Two of these stand upright in a quadcopter's nose, one on each side of a 19 mm wide camera, and protect it in a crash. 6,000 a year. Datum is the deck's top face and the aircraft's centre, y aft, z up, in mm.

- The deck is 3 mm thick, with slots at y = -95 and -67. The top plate's underside is at z = 35; it is 2 mm thick, with a slot at y = -88. Each slot takes a tab up to 6.2 mm long and 2.5 mm thick.
- The camera pivots on an M2 screw at (-85, 10.6). A second M2 screw sits 6 mm above the pivot when the camera is level. The camera must tilt from level to 40° up and stop there.
- The lens reaches 18 mm ahead of the pivot and is 13.6 mm across.
- Posts outside leave 3 mm for the thickness.

Customers may fit other cameras higher up.

Only a camera of a few grams hangs here, so low weight counts for more than stiffness. Phenolic laminate has about half the density of aluminium and routs cleanly from 2.5 mm sheet, which fits the slots and leaves 0.5 mm to the posts.

Two tabs below and one above locate the plate, and closing the top plate traps it without screws. The tabs end 0.2 and 0.1 mm short of the far faces. A round cutter leaves a fillet in an inside corner, so each tab root has a 1.1 mm radius relief that lets the shoulder sit flat.

The pivot hole is 2.2 mm. Around it an arc slot of 6 mm radius spans 40°, and its ends are the tilt stops. The front edge bulges to about y = -105.7, which is at least 1.5 mm ahead of the lens at every tilt. Lower down it slopes back to a corner at y = -103. With the corner at -102, the lens's lower rim, which has a 0.5 mm chamfer, would stand 0.2 mm proud of the edge near 7°, and the plate wouldn't guard it there. From -103 the sloping edge stays at least 0.4 mm ahead of the rim. Two short sloping slots higher up take other cameras.

The part in CadQuery (millimetres):

```python
"""Camera plate. x is the frame's y, and y the height over the deck."""

import math
import cadquery as cq

DECK_T = 3
TOP_T = 2
CAGE_T = 2.5
BAY_H = 35
M2_CLEAR = 2.2
CAMERA_Y, CAMERA_Z, CAMERA_TILT, CAMERA_MOST = -85, 10.6, 22, 40
CAMERA_LOCK = 6  # from the pivot up to the screw that runs in the arc slot
TAB_L = 6
TAB_RELIEF = 1.1
TOP_TAB_Y, DECK_TAB_YS = -88, (-95, -67)


def rounded(corners):
    """A polygon of (x, y, corner radius)."""
    points, bends = [cq.Vector(x, y) for x, y, _ in corners], []
    for k, (p, (_, _, radius)) in enumerate(zip(points, corners)):
        back, on = (points[k - 1] - p).normalized(), (points[(k + 1) % len(points)] - p).normalized()
        leg = radius / math.tan(math.acos(max(-1, back.dot(on))) / 2)
        bends.append((p + back * leg, p + on * leg, back * -1))
    last = bends[-1][1]
    outline = cq.Workplane("XY").moveTo(last.x, last.y)
    for k, (start, end, way) in enumerate(bends):
        if (start - last).Length > 1e-6:
            assert (start - last).dot(way) > 0, f"no room for the radius at {corners[k]}"
            outline = outline.lineTo(start.x, start.y)
        if (end - start).Length > 1e-6:
            outline = outline.tangentArcPoint((end.x, end.y), relative=False)
        last = end
    return outline.close()


def tab(at, root, tip):
    under, half, r = root - math.copysign(1.4, tip - root), TAB_L / 2, TAB_RELIEF
    side = [(half + 2 * r + 0.1, root, 0), (half + 2 * r + 0.1, under, r), (half, under, r), (half, tip, 0.5)]
    return [(at - x, y, c) for x, y, c in side] + [(at + x, y, c) for x, y, c in reversed(side)]


def around_pivot(radius, angle):
    a = math.radians(angle)
    return CAMERA_Y + radius * math.cos(a), CAMERA_Z + radius * math.sin(a)


foot = [c for y in DECK_TAB_YS for c in tab(y, 0, 0.2 - DECK_T)]
outer, inner = CAMERA_LOCK + M2_CLEAR / 2, CAMERA_LOCK - M2_CLEAR / 2
low, middle, high = 90 - CAMERA_MOST, 90 - CAMERA_MOST / 2, 90

plate = (
    # the lower front corner, at -103, keeps the sloping edge ahead of the lens
    rounded([(-103, 0, 1)] + foot + [(-60, 0, 1), (-60, 8, 3), (-65, 12, 4), (-77.5, 16, 4), (-79.5, 22, 6), (-76, 30, 4), (-77, BAY_H, 1)]
            + tab(TOP_TAB_Y, BAY_H, BAY_H + TOP_T - 0.1)[::-1] + [(-99, BAY_H, 2), (-106, 18, 8)])
    .pushPoints([(-92, 17), (-88, 24)])  # places for other cameras
    .slot2D(4 + 2.4, 2.4, -CAMERA_TILT)
    # the arc slot
    .moveTo(*around_pivot(outer, low))
    .threePointArc(around_pivot(outer, middle), around_pivot(outer, high))
    .tangentArcPoint(around_pivot(inner, high), relative=False)
    .threePointArc(around_pivot(inner, middle), around_pivot(inner, low))
    .tangentArcPoint(around_pivot(outer, low), relative=False)
    .close()
    # the pivot
    .moveTo(CAMERA_Y, CAMERA_Z)
    .circle(M2_CLEAR / 2)
    .extrude(CAGE_T)
)

result = plate
```
